- Fixed half of the hinge under a 28 kg sprung lid on a steam vessel; one stands on each side.
- Datum: the hinge axis. Forward is towards the vessel.
- The hinge screw turns in a pressed-in bush, 20 mm outside and 12 mm long.
- The vessel's rim lies 45.5 mm below the axis. A shim on it, drawn 0.5 mm thick and picked from 0.1 to 1 mm at a trial fit of the locked lid, brings the seat to 45 mm below the axis. M6 screws come up through rim and shim 41 and 61 mm forward, and reach 17.5 mm above the seat.
- A deck 42 mm below the axis leaves an opening 18 mm wide, from 31 to 72 mm forward.
- With the lid open at 90°, a 10 mm stop pin stands 24 mm forward and 9 mm below the axis, and must land on this piece.
- Loads: 1.2 kN upward at the axis when shut; 1.8 kN upward from the stop pin when someone pushes the open lid.
- Hot, damp, wiped with ethanol. 800 a year.

The seat is well forward of the axis, so the shape is a post with a neck reaching back to the eye. I cut it from 12 mm plate of 304, which matches the bush's length, stands the damp and passes the deck's opening with 3 mm each side.

The neck is 22 mm high. With 1.2 kN at the axis, its root 34 mm away sees 41 N m over 968 mm³, or 42 MPa; the stop's load gives about the same. Its underside lies 4 mm below the axis, exactly where the top of the stop pin arrives, so the lug is the stop and no extra piece is needed.

The foot is 35 mm long. Upward load tips it about its front edge, and the rear M6 screw takes 1.2 × 69 × 28 / (28² + 8²) = 2.7 kN, under a third of its yield. The threads are tapped 20 mm deep. The bush's seat is reamed after cutting, since a laser-cut hole is too rough for a press fit.

CAD program (OpenSCAD, mm):

```openscad
// Hinge lug.

$fn = 192;

DECK_T = 1.5;
DECK_Z = 880;
RIM_T = 22;
BREAK_T = 2;
RIM_Z = DECK_Z - DECK_T - BREAK_T - RIM_T;
HINGE_Z = 922;
LUG_T = 12;
EYE_R = 18;
LUG_FOOT = [-69, -34];
LUG_HOLES = [-61, -41];
SHIM_T = 0.5;
STOP_OPEN = [-24, -9];
eps = 0.01;

foot = RIM_Z + RIM_T + SHIM_T - HINGE_Z;
neck = STOP_OPEN[1] + 5;  // the stop pin lands under the neck
toe = LUG_FOOT[0];
heel = LUG_FOOT[1];
back_r = 36;
neck_r = 5;

// Points on an arc about c, from angle a to angle b.
function arc(c, r, a, b, n = $fn / 4) =
    [for (i = [0:n]) c + r * [cos(a + (b - a) * i / n), sin(a + (b - a) * i / n)]];

module outline() {
    difference() {
        union() {
            polygon(concat(
                [[0, EYE_R]],
                arc([toe + back_r, EYE_R - back_r], back_r, 90, 180),
                [[toe, foot], [heel, foot]],
                arc([heel + neck_r, neck - neck_r], neck_r, 180, 90),
                [[0, neck]]
            ));
            circle(EYE_R);
        }
        circle(10);
    }
}

// Holes going up from the foot.
module holes(d, deep = 6) {
    for (y = LUG_HOLES)
        translate([0, y, foot - eps])
            cylinder(d = d, h = deep + eps);
}

difference() {
    rotate([90, 0, 90])
        linear_extrude(LUG_T, center = true)
            outline();
    holes(6, 20);
    holes(5, 23);
}
```
